- Carries the upper end switch of a lift, on a carriage that runs between two mast columns. The part reaches into one of them.
- Datum: outer face of the carriage's steel side plate, whose rear edge is at x 152; the part is joined to this face.
- Switch: M8 × 1 barrel, 30 mm long, set upright between two thin nuts, 13 mm across flats and 4 mm high. It looks up at the mast's cap.
- Free room over the whole travel: x 126 to 154, and 23 mm out from the datum, where a fixed cover begins.
- Height: the part's upper face lies 8 mm below the side plate's upper edge. It is 15 mm below the cap when the carriage meets its upper buffers.
- Load: the switch's 9 g and a tug on its cable, say 20 N.
- The carriage is painted after welding.
- 300 a year.

The switch needs a small shelf that fits between moving and fixed parts. I make it a flat tab of 6 mm S235, laser-cut and welded on edge to the side plate. Screws would take more room than the tab itself.

It is 18 mm wide, from x 133 to 151, so it passes 7 mm behind the parts in front and 3 mm ahead of those behind. It stands out 20 mm, which leaves 3 mm to the fixed cover.

The 9 mm hole is 11.5 mm from the side plate. A thin nut is 7.5 mm from centre to corner, which leaves 4 mm to the side plate. The weld lies in that gap, so its fillets must be held to a 3 mm leg; the nuts then turn with 1 mm to spare. Tab and nuts take 14 mm of the 30 mm barrel, and 15 mm hangs below the lower nut. The barrel stands 1 mm above the upper nut, which keeps it 10 mm from the cap when the carriage meets its buffers. The buffers give, so it must not be set higher.

At 6 mm the tab is far stronger than a cable tug asks, and heavy enough to weld without burning through. The outer corners are rounded to 3 mm.

The part in OpenSCAD (millimetres):

```openscad
/*
Switch lug. Holds the top switch.

The side plate's outer face lies at y = 292, and the lug's underside at z = 0; x is as in the brief.
*/

$fn = 96;

CLEAR_8 = 9;
LEG_Y = [284, 292];
LUG_Y = 312;
SWITCH_LUG_X = [133, 151];
SWITCH_LUG_T = 6;
LUG_SENSOR = [142, 303.5];  // it passes 7 behind the fixed parts in front
LUG_R = 3;
eps = 0.01;


module drill(d, spot, depth) {
    translate([spot[0], spot[1], -eps])
        cylinder(d = d, h = depth + 2 * eps);
}


module lug_outline(x, r) {
    hull() {
        translate([x[0], LEG_Y[1]])
            square([x[1] - x[0], LUG_Y - LEG_Y[1] - r]);
        for (cx = [x[0] + r, x[1] - r])
            translate([cx, LUG_Y - r])
                circle(r);
    }
}


difference() {
    linear_extrude(SWITCH_LUG_T)
        lug_outline(SWITCH_LUG_X, LUG_R);
    drill(CLEAR_8, LUG_SENSOR, SWITCH_LUG_T);
}
```
